A plastic chain belt carries filled cartons of about 14 kg at 0.39 m/s. Between its edges it slides over two steel bars. This part is the sliding face on each bar.

- The bar is 20 mm wide, 12 mm high and 2,140 mm long. The belt's underside runs 6 mm above it.
- The bar has one M6 thread in its top, 50 mm from one end.
- Sprocket teeth turn 58 mm beyond that end and 78 mm beyond the other, where the belt comes on.
- Temperature varies from 5 to 35 °C.
- It runs without grease, near food, for two shifts a day.
- It must be replaceable without taking the bar out.
- Quantity: 80 a year.

HDPE slides dry against the belt and suits a food line, but it grows. At about 0.18 mm per metre and degree, 30 degrees move the far end by some 11 mm. Fixed at both ends, the strip would buckle up into the belt.

So one countersunk M6 holds it, 50 mm from one end, and the rest slides along the bar. The far sprocket, 78 mm away, leaves plenty of room.

A U-shaped section keeps it in line without more screws. The top is 6 mm thick and 26 mm wide, and two legs reach 10 mm down the bar's sides with 0.2 mm play on each. The top edges are bevelled 1 mm. It is sawn from profile to 2,140 mm.

A flush screw head would leave nothing to wear: the first tenth of a millimetre would put the steel into the belt. So the countersink starts 1.5 mm down, under a 13.5 mm counterbore. That leaves 1.1 mm of plastic below the cone, and the strip is changed at 1 mm of wear, while the head is still 0.5 mm below the belt.

The belt runs onto the free end, which nothing holds down, and a link could catch a square edge there. So that end has a lead-in on top, 3 mm deep over 10 mm of length. The other end, where the belt leaves, stays square.

The model, in CadQuery:

```python
"""Carton bed cap.

z = 0 is the bar's top, and y runs along the bar: the strip lies from y = -240 to 1900, with its screw at y = -190.
"""

import cadquery as cq

BED = (20, 12)
BED_CAP = (26, 6, 10)
BED_OVER = 100
HEAD_BORE = (13.5, 1.5)  # keeps the screw's head below the belt as the top wears
LEAD_IN = (10, 3)  # length and depth, on the free end, where the belt comes on
CARTON_SPACERS = (-140, 280, 660, 900, 1300, 1620, 1850)
CLEAR = {4: 4.5, 5: 5.5, 6: 6.6, 8: 9, 10: 11, 12: 13.5, 16: 17.5}
SINK = {5: 11.2, 6: 13.44, 8: 17.92, 10: 22.4}  # ISO 10642


def bed_ends(spacers):
    return spacers[0] - BED_OVER, spacers[-1] + BED_OVER / 2


spacers = CARTON_SPACERS

(w, t, legs), (start, end), inner = BED_CAP, bed_ends(spacers), BED[0] / 2 + 0.2
half = [(inner, 0), (inner, -legs), (w / 2, -legs), (w / 2, t - 1), (w / 2 - 1, t)]
screw = (0, spacers[0] - BED_OVER / 2, t)

lead_in = (
    cq.Workplane("YZ")
    .polyline([(end, t), (end - LEAD_IN[0], t), (end, t - LEAD_IN[1])])
    .close()
    .extrude(w / 2, both=True)
)

result = (
    cq.Workplane("XZ", origin=(0, end, 0))
    .polyline(half + [(-x, z) for x, z in half[::-1]])
    .close()
    .extrude(end - start)
    .cut(lead_in)
    .faces(">Z")
    .workplane(origin=screw)
    .hole(*HEAD_BORE)
    .faces(">Z")
    .workplane(offset=-HEAD_BORE[1], origin=screw)
    .cskHole(CLEAR[6], SINK[6], 90)
)
```
